Design the outer head of a toy bee. Datum: x = 0 in the middle, front toward -y, floor z = 0.
- It stands on a rim at z = 15 and is lowered over a mouthpiece 11.75 mm across, centred at z = 19, ending at y = -72.1.
- Two screws rise from posts at x = ±19.8, y = -49; thread 2.3 mm. Each post ends in a cup 5.05 mm wide and 1 mm deep, with its floor at z = 37.
- Behind: a neck 37.4 mm wide, up to z = 50. Its cover hides the opening's top edge. Its hooks lie inside the head's back wall with 0.3 mm of play, out to x = ±22 from z = 32 to 43, and keep the joint between head and neck from folding open.
- Inside: a tank and lamps, within x = ±17 and z = 51.
- An infrared receiver looks forward at z = 29.3; dome 4.6 mm.
- Six-sided eye lenses, about 33 mm across, sit on flats leaning in 0.37 mm per mm of height, from x = 34.3 at z = 25.
- Antennae plug in at x = ±15.2, y = -41.5. Their 4.4 mm pegs have barbs that open below z = 53.5.
- Load: 5 N on an antenna's end, 38 mm out.
- 100,000 a year, indoor.

The shell must drop over a mouthpiece and a neck that are already in place, so both openings run out at the bottom. The mouth is an arch of 12.3 mm; the neck opening widens downward by 3 degrees, so the core can shut it off.

It is moulded in ABS with a 1.5 mm wall, 67 mm wide and 53.5 mm long at the rim. The eyes and the face can't release upward, so each eye has a slide and the face a third.

- Screws: two 4.8 mm bosses hang down to z = 37, with tapered pilot holes in which the screws cut their thread.
- Antennae: two 6.8 mm bosses with 4.55 mm holes end at z = 53.5, where the barbs spring out. They carry the 190 N·mm of a push deep into the head.
- Eyes: flat six-sided seats, with rims behind the windows.
- Receiver: a 4.7 mm hole in a sunk ring.

A shield and cheek patches stand 0.9 mm proud, and grooves 0.35 mm deep suggest separate plates.

CAD program (build123d, mm):

```python
"""Head shell."""

from functools import cache
from math import copysign, cos, pi, radians, sin, tan
from build123d import *

WALL = 1.5
DRAFT, RIB_DRAFT, SHUT_OFF = 1.0, 0.6, 3.0
GROOVE_W, GROOVE_D, RELIEF = 0.8, 0.35, 0.5
BELLY = 11.0
SIDES = (1, -1)
PILOT = 1.8
BOSS_D = 4.8
THORAX_SEAM = 50.0
THORAX = [(-22.2, 18.5, (15.5, 52.5), 53.5), (-18.5, 18.5, (15.5, 52.5), 53.5), (-11, 26.5, (19, 55.5), 57.5), (3, 27, (19.5, 57.5), 59.5),
          (17, 26.5, (19.5, 56.5), 58.5), (28.5, 20, (17, 53), 54), (30.7, 20, (17, 53), 54)]
JAW_TOP = 15.0
HEAD = [(JAW_TOP, 33.4, -72.3, -18.8), (21, 33.1, -72, -19.1), (27, 32.6, -71.5, -19.4), (32.5, 31.9, -70.9, -19.7), (38, 30.8, -69.8, -20), (43, 29.3, -68, -20.3),
        (48, 27.2, -65.2, -20.7), (52, 24.9, -61.8, -21.4), (55.5, 21.8, -57.8, -22.6), (58.3, 17.8, -53.5, -25.2), (60.3, 13, -48.8, -28.6), (61.4, 8, -44, -32.3)]
HEAD_FULLNESS = (2.6, 3.6)  # front, rear
HEAD_TOWER = (19.8, -49, 37)
SHIELD = [(0, 38.5), (10.2, 41.5), (8.5, 34), (4, 25.8), (0, 25.8)]  # x, z
CHEEK_PATCH = [(15.3, 48.8), (19, 40.5), (25, 44.5), (22.6, 51), (17.8, 53)]
FACE_JOINTS = [[(9, 15), (11.5, 32), (13, 44), (12.5, 53)], [(19.5, 15), (19.5, 29.5)]]
CHEEK_RIDGE = [(19, 30.2), (26.3, 31.8), (26.3, 33.6), (19, 31.4)]
MOUTH_Z, MOUTH_D, NOSE_Z, DOME_D, NOSE_RING_D = 19.0, 12.0, 29.3, 4.6, 6.0
EYE = [(-35.5, 57.5), (-49, 54), (-57, 37.5), (-43, 25), (-23.5, 35), (-24, 49.5)]  # y, z
EYE_FOOT, EYE_LEAN = (34.3, 25), 0.37  # x and z of its lowest corner; inward run for each mm of height
CROWN_BADGE = [(0, -60.5), (3.2, -56), (-3.2, -56)]
ANTENNA_AT = (15.2, -41.5, 64.5)
ANTENNA_PEG_D = 4.4
ANTENNA_PEG_L = 11.0
ANTENNA_PLAY = 0.2
FRONT = Plane.XZ  # x, z; its normal points forward
SIDE = Plane.YZ  # y, z; its normal points to the bee's left


def both_sides(half):
    """A full outline from its +x half."""
    return half + [(-x, y) for x, y in reversed(half) if x]


def grown(points, by):
    """A polygon moved outward by that much."""
    ring = list(zip(points[-1:] + points[:-1], points, points[1:] + points[:1]))
    turn = copysign(1, sum(p[0] * q[1] - p[1] * q[0] for _, p, q in ring))
    out = []
    for a, p, b in ring:
        m, n = (Vector(v[1] - u[1], u[0] - v[0]).normalized() * turn for u, v in ((a, p), (p, b)))
        step = (m + n) * (by / (1 + m.dot(n)))
        out.append((p[0] + step.X, p[1] + step.Y))
    return out


def ring_of(points, level=0.0, plane=Plane.XY, radius=0.0):
    wire = Wire.make_polygon([(x, y, level) for x, y in points])
    return plane * (wire.fillet_2d(radius, wire.vertices()) if radius else wire)


def prism(points, base, tip, draft=0.0, plane=Plane.XY, radius=0.0):
    """An outline extruded from one level to another; with draft it narrows toward the tip."""
    lean = abs(tip - base) * tan(radians(draft))
    if not draft:
        return Solid.extrude(Face(ring_of(points, base, plane, radius)), plane.z_dir * (tip - base))
    return Solid.make_loft([ring_of(points, base, plane, radius), ring_of(grown(points, -lean), tip, plane, radius and radius - lean)], ruled=True)


def block(xs, ys, zs, draft=0.0, plane=Plane.XY, radius=0.0):
    return prism([(xs[0], ys[0]), (xs[1], ys[0]), (xs[1], ys[1]), (xs[0], ys[1])], *zs, draft, plane, radius)


def post(x, y, base, tip, d, draft=0.0, plane=Plane.XY):
    """A round post or hole of diameter d at its tip, which widens toward its base by the draft."""
    height = abs(tip - base)
    foot = Plane(plane.from_local_coords((x, y, base)), z_dir=plane.z_dir * copysign(1, tip - base))
    return Solid.make_cone(d / 2 + height * tan(radians(draft)), d / 2, height, foot) if draft else Solid.make_cylinder(d / 2, height, foot)


def pilot(x, y, mouth, bottom, plane=Plane.XY):
    """The tapered hole in which a screw cuts its thread; it has its size 3 mm in."""
    d = PILOT - 2 * (abs(bottom - mouth) - 3) * tan(radians(RIB_DRAFT))
    return post(x, y, mouth + copysign(0.3, mouth - bottom), bottom, d, RIB_DRAFT, plane)


def strip(line, width, base, tip, plane=Plane.XY):
    """Thin walls along a line of points: the cutters of a panel joint."""
    out = []
    for a, b in zip(line, line[1:]):
        along = (Vector(b) - Vector(a)).normalized() * (width / 2)
        across = Vector(-along.Y, along.X)
        corners = [Vector(a) - along * 0.5 - across, Vector(b) + along * 0.5 - across, Vector(b) + along * 0.5 + across, Vector(a) - along * 0.5 + across]
        out.append(prism([(c.X, c.Y) for c in corners], base, tip, 0, plane))
    return out


def flipped(points, side):
    return [(side * x, y) for x, y in points]


def united(solids):
    return solids[0].fuse(*solids[1:]) if len(solids) > 1 else solids[0]


def common(a, b):
    return Compound((a & b).solids())


def less(a, *others):
    return Compound(a.cut(*others).solids())


def mitre(before, here, after):
    """How a corner of a profile (along, size) moves for each mm that the surface grows."""
    m, n = (Vector(u[1] - v[1], v[0] - u[0]).normalized() for u, v in ((before, here), (here, after)))
    return (m + n) / (1 + m.dot(n))


def arch(half, crown, y, lean=0.0):
    """A section across y: straight facets up each side, and an arc over the crown."""
    at = lambda x, z: Vector(x, y - (z - half[0][1]) * tan(radians(lean)), z)
    line = [at(-x, z) for x, z in reversed(half)] + [at(x, z) for x, z in half]
    return Wire([*(Edge.make_line(a, b) for a, b in zip(line, line[1:])), Edge.make_three_point_arc(line[-1], at(0, crown), line[0])])


def neck_arch(row, inner, outer):
    """The opening in the head's back that straddles the neck, which is the front end of the thorax."""
    _, width, (x, z), crown = row
    half = [(width + 0.25 + (THORAX_SEAM - BELLY) * tan(radians(SHUT_OFF)), BELLY), (width + 0.25, THORAX_SEAM + 0.3), (x - 0.5, z - 1)]
    way = copysign(3, outer - inner)
    return Solid.make_loft([arch(half, crown - 1, inner, -way), arch(half, crown - 1, outer, way)], ruled=True)


def oval(z, half, front, rear):
    """A level section of the head."""
    points = []
    for k in range(28):
        a = 2 * pi * k / 28
        n = HEAD_FULLNESS[sin(a) > 0]
        r = (abs(cos(a)) ** n + abs(sin(a)) ** n) ** (-1 / n)
        points.append(Vector(half * r * cos(a), (front + rear) / 2 + (rear - front) / 2 * r * sin(a), z))
    return Wire([Edge.make_spline(points, periodic=True, parameters=list(range(29)))])


@cache
def head_body(grow=0.0):
    profile = [(0, HEAD[0][1])] + [r[:2] for r in HEAD] + [(HEAD[-1][0], 0)]
    sections = []
    for k, (z, half, front, rear) in enumerate(HEAD):
        move = mitre(*profile[k:k + 3]) * grow
        sections.append(oval(z + (move.X if k else -0.5 * bool(grow)), half + move.Y, front - move.Y, rear + move.Y))
    return Solid.make_loft(sections)


def eye_ring(grow, out, outline=EYE):
    """The six-sided eye outline on its leaning seat, moved out along x."""
    return Wire.make_polygon([(EYE_FOOT[0] - EYE_LEAN * (z - EYE_FOOT[1]) + out, y, z) for y, z in grown(outline, grow)])


def eye_prism(grows, outs, side=1, outline=EYE):
    solid = Solid.make_loft([eye_ring(g, o, outline) for g, o in zip(grows, outs)], ruled=True)
    return solid if side > 0 else solid.mirror(SIDE)


def mouth_arch():
    r = MOUTH_D / 2 + 0.15
    return united([post(0, MOUTH_Z, 66, 76, 2 * r, 0, FRONT), block((-r, r), (JAW_TOP - 4, MOUTH_Z), (66, 76), 0, FRONT)])


def nose_hole():
    return post(0, NOSE_Z, 66, 76, DOME_D + 0.1, 0, FRONT)


def eye_window(side):
    """The opening in an eye's seat, which spares the bosses behind it."""
    x, y, _ = HEAD_TOWER
    return less(eye_prism((-1.7, -1.9), (1, -9.5), side), post(side * x, y, 62, 20, BOSS_D + 0.6, RIB_DRAFT), block((-x - 0.4, x + 0.4), (-60, -20), (20, 65)))


x, y, top = HEAD_TOWER
with BuildPart() as head:
    add(head_body())
    # Shield, cheek patches and ridges, raised; a sunk ring round the receiver; joints between the face plates
    patches = [prism(p, 45, 80, 0, FRONT) for p in (both_sides(SHIELD), CHEEK_PATCH, flipped(CHEEK_PATCH, -1))]
    add(common(Compound(patches), head_body(0.9)))
    add(common(Compound([prism(CROWN_BADGE, 45, 62), *(prism(flipped(CHEEK_RIDGE, side), 50, 80, 0, FRONT) for side in SIDES)]), head_body(RELIEF)))
    add(less(post(0, NOSE_Z, 66, 76, NOSE_RING_D, 0, FRONT), head_body(0.15)), mode=Mode.SUBTRACT)
    joints = united([s for side in SIDES for line in FACE_JOINTS for s in strip(flipped(line, side), GROOVE_W, 50, 80, FRONT)])
    add(less(joints, head_body(-GROOVE_D)), mode=Mode.SUBTRACT)
    # Flat seats for the eyes
    for side in SIDES:
        add(eye_prism((-0.3, 0.05, 0.2), (0, -0.4, -9), side))
        add(eye_prism((0.3, 0.5), (0, 10), side), mode=Mode.SUBTRACT)
    # Hollow, with the bosses for the screws and the antennae, and the rims behind the eyes
    bosses = [post(side * x, y, 62, top, BOSS_D, RIB_DRAFT) for side in SIDES]
    bosses += [post(side * ANTENNA_AT[0], ANTENNA_AT[1], 64, ANTENNA_AT[2] - ANTENNA_PEG_L, ANTENNA_PEG_D + 2.4, DRAFT) for side in SIDES]
    rims = [eye_prism((0.1, -0.1), (1, -2.5), side, [(EYE[2][0] + 0.5, 66), *EYE[2:5], (EYE[4][0] - 0.5, 66)]) for side in SIDES]
    add(less(head_body(-WALL), *bosses, *rims), mode=Mode.SUBTRACT)
    for side in SIDES:
        add(eye_window(side), mode=Mode.SUBTRACT)
        add([pilot(side * x, y, top, top + 14), post(side * ANTENNA_AT[0], ANTENNA_AT[1], 50, 62, ANTENNA_PEG_D + ANTENNA_PLAY - 0.05, RIB_DRAFT)], mode=Mode.SUBTRACT)
    for opening in (neck_arch(THORAX[0], -27.5, -14), mouth_arch(), nose_hole()):
        add(opening, mode=Mode.SUBTRACT)

result = head.part
```
